This part encloses the oil around a jack's cylinder. It is clamped endwise between the jack base and a screwed cap, and sees almost no pressure.

Heights are from the shell's lower edge. That edge stands on a rubber ring of 78 × 70.8 mm, and a 70.6 mm spigot rises 6.5 mm inside it. The cap presses on a second ring, 54.5 × 45.5 mm, whose underside is at 151.5 mm when tight. The cap's 45 mm neck passes through. Inside stands the cylinder, 48 mm across up to 147.5 mm, with a collar 54 mm across corners between 11.5 and 23.5 mm.

Springs pass on both sides, 42 mm from the axis. In front, the socket of the pump handle swings to 38.6 mm from the axis, some 82 mm up. Hold 180 ml of oil, and provide an 8 mm hole at the front for a rubber filler plug. 150 a year, with no money for press dies.

With no pressure to hold, 2 mm DC01 sheet is enough. At 75 mm outside, the 71 mm inside slips over the spigot, and the springs keep 4.5 mm of clearance. The handle's socket keeps only 1.1 mm at the top of its stroke, so the shell can't grow.

The ring-shaped space round the cylinder is about 2,150 mm², so 180 ml stands some 84 mm high on top of the spigot and leaves air above. The filler hole is 92.5 mm up, near that level.

The shell is spun over a former, which needs no press die. Spinning wants an even wall and a generous shoulder, so the top closes in through a 45 mm dome radius over 26 mm of height, with a 5 mm blend into the flat that takes the cap's ring.

Spinning alone does not hold length. The open edge is therefore faced to give 151.5 mm overall, and the lip is bored to 45.5 mm for the cap's neck. Then the shell is drilled and painted.

The part in FreeCAD (millimetres):

```python
"""Reservoir shell, upside down: its open lower edge is up, z = 0 is inside the lip, and its front faces +Y.

SEAT_Z, SHELL_TOP and FILLER_Z count from the jack base's underside, 25.5 mm below the shell's lower edge.
"""

from math import atan2, cos, pi, sin, sqrt
import FreeCAD as App
import Part
from FreeCAD import Vector

SEAT_Z = 23.5
SHELL_D, SHELL_H, SHELL_T, SHELL_HOLE, DOME_H, DOME_R, DOME_EDGE = 75, 151.5, 2, 45.5, 26, 45, 5
GASKET_SET = 2
FILLER_D, FILLER_Z = 8, 118
SHELL_TOP = SEAT_Z + GASKET_SET + SHELL_H

r, top = SHELL_D / 2, -SHELL_T

# The dome arc and its rounded edge meet on a line through both centres.
dome_x = r - DOME_R
edge_run = sqrt((DOME_R - DOME_EDGE) ** 2 - (DOME_H - DOME_EDGE) ** 2)
meet = atan2(DOME_H - DOME_EDGE, edge_run)


def arc_points(x, z, radius, start, end):
    """Start, middle and end of an arc about (x, z), with angles measured down from +X."""
    return [
        Vector(x + radius * cos(a), 0, z - radius * sin(a))
        for a in (start, (start + end) / 2, end)
    ]


def skin(inset):
    """Edges of one side of the wall, from the open edge to the mouth."""
    dome = arc_points(dome_x, top + DOME_H, DOME_R - inset, 0, meet)
    edge = arc_points(dome_x + edge_run, top + DOME_EDGE, DOME_EDGE - inset, meet, pi / 2)
    rim = Vector(r - inset, 0, top + SHELL_H)
    lip = Vector(SHELL_HOLE / 2, 0, top + inset)
    edges = [
        Part.LineSegment(rim, dome[0]).toShape(),
        Part.Arc(*dome).toShape(),
        Part.Arc(dome[2], edge[1], edge[2]).toShape(),
        Part.LineSegment(edge[2], lip).toShape(),
    ]
    return rim, edges, lip


outer_rim, outer, outer_lip = skin(0)
inner_rim, inner, inner_lip = skin(SHELL_T)

mouth = Part.LineSegment(outer_lip, inner_lip).toShape()
rim = Part.LineSegment(inner_rim, outer_rim).toShape()
section = Part.Face(Part.Wire(outer + [mouth] + inner[::-1] + [rim]))
piece = section.revolve(Vector(0, 0, 0), Vector(0, 0, 1), 360)

# The filler hole goes through one wall only.
filler = Part.makeCylinder(
    FILLER_D / 2,
    4.5,
    Vector(0, r + 0.5, SHELL_TOP - SHELL_T - FILLER_Z),
    Vector(0, -1, 0),
)

result = piece.cut(filler)
Part.show(result)
```
